- Job: screen the gap where an arm leaves a spray drone's electronics cover, against drips and dust.
- Datum: the arm's axis, and distance from the aircraft's centre.
- The arm is a box 62 mm wide at mid-height. Its top lies 24.8 mm above the axis and its underside 24.8 mm below, and each side leans in 0.65 mm by either. Its corners are rounded off at 38 mm from the axis.
- The cover's opening is 62 to 67 mm wide, and its upper edge is 27 mm above the axis. The cover drops on from above.
- Room along the arm: from the upper frame plate's edge at 182 mm to the cover's inner face, at 186.7 mm near the top of the opening and 189.5 mm at its foot.
- The lower frame plate lies 25 mm below the axis.
- No load; pesticide, fertiliser and daily rinsing.
- 1,200 a year.

A flat yoke is enough, because nothing here holds pressure. I die-cut it from 3 mm EPDM strip, which stands up to water and most farm liquids and gives a little should the cover brush against it on its way down.

The yoke is open at the bottom, so it slips down over the arm, and is then glued to it. Its inner edge follows the arm's top and, down to mid-height, its leaning sides, and leaves about 1 mm open at the rounded upper corners. Below mid-height it runs straight down while the arm leans in again and is rounded off, so a gap opens there, which reaches 2.2 mm at each foot. The cover's opening leaves these gaps bare, at corners and feet alike, so drips and dust still get through them. The die must be changed to follow the arm's outline all round, down to the feet; these then bend aside by 2.2 mm each as they slip over the arm's widest part. Outside it is 70 mm wide and reaches 29.8 mm above the axis. It therefore overlaps the opening by at least 1.5 mm at each side and 2.8 mm at the top. Its feet end 0.2 mm above the lower plate.

With 3 mm of thickness in 4.7 mm of room, it doesn't hinder the cover. Glued on from 183 to 186 mm, it stands 0.7 mm behind the cover's wall at the top and 3.5 mm at the feet, where the wall slopes away. It is a splash screen, not a seal.

The part in build123d (millimetres):

```python
"""Root collar. Rubber yoke over an arm, behind the cover's opening.

Drawn flat: the arm's axis is z, which points outward, and y points up. z = 0 lies 183 mm from the aircraft's centre.
"""

from math import radians, tan
from build123d import *

PLATE_GAP = 50
COLLAR_T = 3
ROOT_W = 62
ROOT_H = PLATE_GAP - 0.4
ROOT_DRAFT = 1.5


def root_section(w, h):
    lean = h / 2 * tan(radians(ROOT_DRAFT))
    return [(w / 2, 0), (w / 2 - lean, h / 2), (lean - w / 2, h / 2), (-w / 2, 0), (lean - w / 2, -h / 2), (w / 2 - lean, -h / 2)]


with BuildPart() as collar:
    with BuildSketch():
        with Locations((0, 2.5)):
            Rectangle(ROOT_W + 8, ROOT_H + 5)
        Polygon(*root_section(ROOT_W, ROOT_H)[:4], (-ROOT_W / 2, -ROOT_H), (ROOT_W / 2, -ROOT_H), align=None, mode=Mode.SUBTRACT)
    extrude(amount=COLLAR_T)

result = collar.part
```
